- Cross bar for a deck chair's back frame, used in two places: near the feet as a spreader, and near the top, where the fabric seat hangs from it.
- 40,000 a year.
- Datum: the bar's axis at mid-length. Side rails' inner faces are 487 mm apart, each with a round-ended mortise on the axis, 25 mm along the rail, 10 mm wide and 15 mm deep.
- At the top, the next member's edge is 22.5 mm above the axis. Cloth 2.2 mm thick in two layers passes between, with a 19 mm rod behind that must stay there.
- The cloth turns over the bar's edge and pulls up to 1,170 N, spread over 435 mm.
- Wet and dry by turns, in full sun.

I size the bar for the upper place and use the same one below, so that one set-up cuts both. The worst case puts the whole pull across its thin way, on the middle 435 mm: 1,170 N x (2 x 487 - 435) mm / 8 is 79 N m. Acacia 35 mm wide and 20 mm thick sees about 34 MPa, a third of its strength.

The 35 mm width leaves a 5 mm slot above the bar, which passes the flat cloth and stops the rod. The long edges are rounded to 3 mm, because the cloth bends round them under load.

Planed lengths are sawn and tenoned at both ends, with the shoulders 487 mm apart. The tenons are 24.8 x 9.8 x 14 mm, for a glue fit with 1 mm free at the mortise floor.

The part in FreeCAD (millimetres):

```python
"""Back bar."""

import FreeCAD as App
import Part
from FreeCAD import Vector

RAIL_T = 20
EDGE_R = 3
SEAT_SPAN = 442
WASHER_T = 2
GAP = WASHER_T + 0.5  # a washer and running play, between each seat rail and the back rail outside it
BACK_SPAN = SEAT_SPAN + 2 * (RAIL_T + GAP)
BAR_W, BAR_T = 35, 20
MORTISE_W = 25
MORTISE_T = 10
TENON_L = 14
TENON_PLAY = 0.2


def tenons(span):
    r = (MORTISE_T - TENON_PLAY) / 2
    end = (MORTISE_W - TENON_PLAY) / 2
    x = end - r
    z = -(span / 2 + TENON_L)
    outline = Part.Wire([
        Part.LineSegment(Vector(-x, -r, z), Vector(x, -r, z)).toShape(),
        Part.Arc(Vector(x, -r, z), Vector(end, 0, z), Vector(x, r, z)).toShape(),
        Part.LineSegment(Vector(x, r, z), Vector(-x, r, z)).toShape(),
        Part.Arc(Vector(-x, r, z), Vector(-end, 0, z), Vector(-x, -r, z)).toShape(),
    ])
    return Part.Face(outline).extrude(Vector(0, 0, -2 * z))


span = BACK_SPAN
thickness = BAR_T
radius = EDGE_R

bar = Part.makeBox(BAR_W, thickness, span, Vector(-BAR_W / 2, -thickness / 2, -span / 2))
long_edges = [e for e in bar.Edges if abs(e.tangentAt(e.FirstParameter).z) > 0.99]
bar = bar.makeFillet(radius, long_edges)
bar = bar.fuse(tenons(span)).removeSplitter()

result = bar
Part.show(result)
```
